This shaft joins a frameless motor to a hollow reducer in the drives of a rehabilitation robot; 200 are needed a year. Distances run from the reducer's input face toward the motor's rear.

- Reducer input: 32 mm outside diameter, 19 mm bore, six M3 threads 4.5 mm deep on a 25.5 mm circle. The screws go in from the motor's side.
- Magnet ring: 33 mm bore, from 2 to 20 mm.
- Ball bearing, 8 × 16 × 5 mm: its inner ring starts at 26.5 mm.
- Brake hub: 8 mm bore with a flat 3.5 mm from the axis, from 35 to 43 mm.
- Encoder chip at 50 mm. It reads a 4 × 2 mm magnet on the axis, about 1.5 mm away.
- A 5 mm hexagon key must reach the shaft through the reducer's bore and turn it by hand against the brake.
- Torque 0.89 N m at peak, brake 0.6 N m, up to about 1,610 rpm.
- The stator's bore is 43 mm.

The shaft has to centre on the reducer, carry the magnets and end in a slim spindle. I turn it from 7075-T6: strong enough for an 8 mm spindle with a flat, and non-magnetic, so it doesn't short the encoder magnet's field.

- A shallow cup fits over the reducer's 32 mm end and centres the shaft. Six 3.4 mm holes take M3 × 20 screws: 16 mm through the shaft and 4 mm into the threads.
- The hub under the magnet ring is only 14 mm long. That leaves 4 mm inside the ring for the 3 mm screw heads.
- The hub is 0.04 mm under the ring's bore, for adhesive.
- A 10.4 mm shoulder locates the bearing. The flat runs from 33.5 mm to the end, and a pocket there takes the encoder's magnet.
- For the key, an 18 mm wide funnel narrows to a broached socket, 5.1 mm across flats. The key finds it blind.

The model, in CadQuery:

```python
"""Rotor shaft. The reducer's input face lies at z = 10.5, and the motor's rear toward -z. The crank key reaches its socket through the hollow reducer. 20 N on the key, at its throw of 45 mm, slip the brake, which holds the limb again when the key is let go."""

import cadquery as cq

CLEAR = {2: 2.4, 2.5: 2.9, 3: 3.4, 4: 4.5, 5: 5.5, 6: 6.6}  # ISO 273 medium
LEAD_IN = 0.5
JOURNAL_FIT = 0.006

CAN_END = -23
CAN_FLOOR = -16
SEAT_Z = 46
GEAR_OUTZ = 20  # output face above the seat
GEAR_L = 56.5  # length of the hollow shaft, which is the length over all
GEAR_IND = 32  # input end diameter, h7
GEAR_IPCD = 25.5  # input bolt circle
IN_N = 6
IN_DEPTH = GEAR_L - GEAR_OUTZ - 1
IN_Z = SEAT_Z - IN_DEPTH
STATOR_L = 14
STATOR_Z = -7.5
ROTOR_BORE = 33
ROTOR_L = 18
HUB_L = 14
ROTOR_Z = STATOR_Z + (STATOR_L - ROTOR_L) / 2
SPINDLE_D, SPINDLE_END, SPINDLE_FLAT = 8, -38, 3.5
KEY_AF = 5
KEY_SOCKET, KEY_PILOT, KEY_FLOOR, KEY_PILOT_END, FUNNEL_R, FUNNEL_Z = KEY_AF + 0.1, 5.2, -5.5, -8, 9, 5
MOTOR_MAGNET = (4, 2)

ROTOR_TOP, SPINDLE_R = ROTOR_Z + ROTOR_L, (SPINDLE_D + JOURNAL_FIT) / 2
HUB_Z = ROTOR_TOP - HUB_L
ROTOR_SHAFT_PROFILE = [
    (0, SPINDLE_END + MOTOR_MAGNET[1]), (MOTOR_MAGNET[0] / 2 + 0.05, SPINDLE_END + MOTOR_MAGNET[1]), (MOTOR_MAGNET[0] / 2 + 0.05, SPINDLE_END), (SPINDLE_D / 2 - LEAD_IN, SPINDLE_END),
    (SPINDLE_R, SPINDLE_END + LEAD_IN), (SPINDLE_R, CAN_FLOOR), (SPINDLE_D / 2 + 1.2, CAN_FLOOR), (SPINDLE_D / 2 + 1.2, HUB_Z), (ROTOR_BORE / 2 - LEAD_IN, HUB_Z),
    (ROTOR_BORE / 2 - 0.02, HUB_Z + LEAD_IN), (ROTOR_BORE / 2 - 0.02, ROTOR_TOP), (GEAR_IND / 2 + 2, ROTOR_TOP), (GEAR_IND / 2 + 2, IN_Z + 3), (GEAR_IND / 2 + 0.3, IN_Z + 3), (GEAR_IND / 2 + 0.01, IN_Z + 2.7),
    (GEAR_IND / 2 + 0.01, IN_Z), (FUNNEL_R, IN_Z), (FUNNEL_R, FUNNEL_Z), (KEY_PILOT / 2, FUNNEL_Z - 0.6 * (FUNNEL_R - KEY_PILOT / 2)), (KEY_PILOT / 2, KEY_PILOT_END), (0, KEY_PILOT_END - 0.3 * KEY_PILOT),
]

IN_SCREWS = (
    cq.Workplane("XY", origin=(0, 0, HUB_Z))
    .polarArray(GEAR_IPCD / 2, 0, 360, IN_N)
    .circle(CLEAR[3] / 2)
    .extrude(IN_Z - HUB_Z)
)
flat = cq.Workplane("XY", origin=(SPINDLE_FLAT, -SPINDLE_D, SPINDLE_END)).box(
    SPINDLE_D - SPINDLE_FLAT, 2 * SPINDLE_D, CAN_END - SPINDLE_END, centered=False
)
socket = (
    cq.Workplane("XY", origin=(0, 0, KEY_FLOOR))
    .polygon(6, KEY_SOCKET, circumscribed=True)
    .extrude(FUNNEL_Z - KEY_FLOOR)
    .rotate((0, 0, 0), (0, 0, 1), 30)
)

shaft = (
    cq.Workplane("XZ")
    .polyline(ROTOR_SHAFT_PROFILE)
    .close()
    .revolve(360, (0, 0, 0), (0, 1, 0))
    .cut(IN_SCREWS)
    .cut(flat)  # drives the brake
    .cut(socket)
)

result = shaft
```
